This hollow shaft carries the drive for a robot's wrist bend along the forearm, round a second shaft that turns independently. 300 a year.

Positions are from its rear end:
- 0 to 41 mm: a keyed gear with a 25 mm bore.
- 41 to 50 mm: a ball bearing, bore 25 mm, fitted from the rear.
- 0 to 5 mm, inside: a bearing of 19 mm outside diameter for the inner shaft.
- Inner shaft: 16 mm thick, 14.7 mm from 630 mm on. A bronze bush, 15 x 19 x 10 mm, starts at 633 mm and holds it roughly central when the wrist is off.
- 646 to 668 mm: the wrist's keyed stub, 19.96 mm thick, slides in from the front. Nothing may extend past 668 mm.
- Tightest hole around the shaft: 27.5 mm.
- About 2 N m at up to 3,470 rpm.

With 16 mm inside and 27.5 mm outside, the wall has little choice: drawn tube of 26 x 18 mm leaves 1 mm round the inner shaft and 0.75 mm outside. Torque hardly stresses it. Whirling is the question. Over about 610 mm between supports this tube would whirl near 10,000 rpm, three times its speed.

Only the ends are turned, which saves machining a slender piece 668 mm long. As delivered, though, drawn tube may bow 1 mm or more over this length, enough to touch the inner shaft. It must be straightened to within 0.2 mm before its ends are turned. At the rear it steps down to 25 mm for gear and bearing. The step at 50 mm is only 0.5 mm high, and its broken edge leaves 0.27 mm of flat, less than the bearing's rounded corner of 0.3 mm or more. So it is no true stop: the bearing must be pressed on to a gauge, with its rear face at 41 mm, where its tight fit holds it. At the rear end the bore opens to 19.02 mm for the small bearing. The step behind that seat leaves only 0.28 mm of flat, so it is no true stop either: the small bearing must be held flush with the shaft's end until the retaining compound round it has set.

At the front a 20 mm socket, 24 mm deep, takes the stub with sliding play, and an 18.97 mm seat behind it grips the bush. Keys are only 3 mm wide: a standard key for a 25 mm shaft would cut too deep, while this one leaves 1.7 mm under the rear keyseat. The material is 42CrMo4, since the keyed walls are thin.

The part in build123d (millimetres):

```python
"""Bend shaft. It lies along Z, which points to the front; its rear end is at z = -85."""

from typing import NamedTuple
from build123d import *

FOREARM = 700
SEAT = 0.01
PRESS = 0.03
BOND = 0.02  # play in a seat that is filled with retaining compound
KEY = {8: (2, 1.2, 1), 11: (4, 2.5, 1.8), 12: (4, 2.5, 1.8), 20: (3, 1.8, 1.4), 22: (6, 3.5, 2.8), 25: (3, 1.8, 1.4)}
ROLL_GEAR_Y = -44
BEND_GEAR_Y = -85
WRIST_REAR = -112
ADAPTER = 14
PINION_D = 20
COUPLING = 24
WRIST_RECESS = 3
TAIL_BALLS = (25, 42, 9)
SMALL_BALLS = (10, 19, 5)


class Turned(NamedTuple):
    """Steps (diameter, up to z) from start on; (from diameter, to diameter, up to z) is a cone."""
    outside: list
    inside: list = ()
    start: float = 0
    edge: float = 0.4

    def rims(self):
        """Outside and inside as (r, z), both with z rising, and their edges broken."""
        def corners(steps):
            levels = [self.start, *(step[-1] for step in steps)]
            points = [p for step, z in zip(steps, levels) for p in ((step[0] / 2, z), (step[-2] / 2, step[-1]))]
            return [p for k, p in enumerate(points) if k == 0 or p != points[k - 1]]

        outer, inner = corners(self.outside), corners(self.inside or [(0, self.outside[-1][-1])])
        loop, broken = [Vector(p) for p in outer + inner[::-1]], []
        for before, p, after in zip(loop[-1:] + loop, loop, loop[1:] + loop[:1]):
            a, b = p - before, after - p
            size = min(self.edge, 0.45 * a.length, 0.45 * b.length) * (p.X > 0 and a.normalized().cross(b.normalized()).Z > 0.99)
            broken.append([p - a.normalized() * size, p + b.normalized() * size] if size else [p])
        flat = lambda groups: [(round(p.X, 4), round(p.Y, 4)) for group in groups for p in group]
        return flat(broken[:len(outer)]), flat(broken[len(outer):])[::-1]

    def spin(self, at=Plane.XY, mode=Mode.ADD):
        outer, inner = self.rims()
        with BuildSketch(Plane(at.origin, x_dir=at.x_dir, z_dir=-at.y_dir)) as half:
            Polygon(*outer, *inner[::-1], align=None)
        return revolve(half.sketch, Axis(at.origin, at.z_dir), mode=mode)


class Keyseat(NamedTuple):
    """On the +X side of a shaft along Z."""
    shaft: float
    z: float
    length: float = 8

    def floor(self):
        return Plane((self.shaft / 2 - KEY[self.shaft][1], 0, self.z), x_dir=(0, 0, 1), z_dir=(1, 0, 0))

    def cut(self, mode=Mode.SUBTRACT):
        with BuildSketch(self.floor()) as slot:
            SlotOverall(self.length, KEY[self.shaft][0])
        extrude(slot.sketch, KEY[self.shaft][0], mode=mode)


def keyway(bore, low, high):
    with Locations((0, 0, low)):
        Box(bore / 2 + KEY[bore][2], KEY[bore][0], high - low, align=(Align.MIN, Align.CENTER, Align.MIN), mode=Mode.SUBTRACT)


TUBE_END = FOREARM + WRIST_REAR - ADAPTER
WRIST_START = TUBE_END + ADAPTER - WRIST_RECESS
SMALL_SEAT = SMALL_BALLS[1] + BOND
BEND_SHAFT_END = WRIST_START - 2
BEND_SOCKET = (PINION_D, BEND_SHAFT_END - COUPLING + 4, BEND_SHAFT_END)
GUIDE_BUSH, GUIDE_START = (15, 19, 10), BEND_SHAFT_END - COUPLING - 11
BEND_SHAFT = Turned([(25 - BOND, ROLL_GEAR_Y), (25 + SEAT, ROLL_GEAR_Y + TAIL_BALLS[2]), (26, BEND_SHAFT_END)],
                    [(SMALL_SEAT, BEND_GEAR_Y + SMALL_BALLS[2]), (18, GUIDE_START), (GUIDE_BUSH[1] - PRESS, BEND_SHAFT_END - COUPLING),
                     (PINION_D, BEND_SHAFT_END)], BEND_GEAR_Y)
BEND_SHAFT_KEY = Keyseat(25, BEND_GEAR_Y + 15, 10)
shape = BEND_SHAFT
seat = BEND_SHAFT_KEY
socket = BEND_SOCKET

with BuildPart() as shaft:
    shape.spin()
    seat.cut()
    keyway(*socket)

result = shaft.part
```
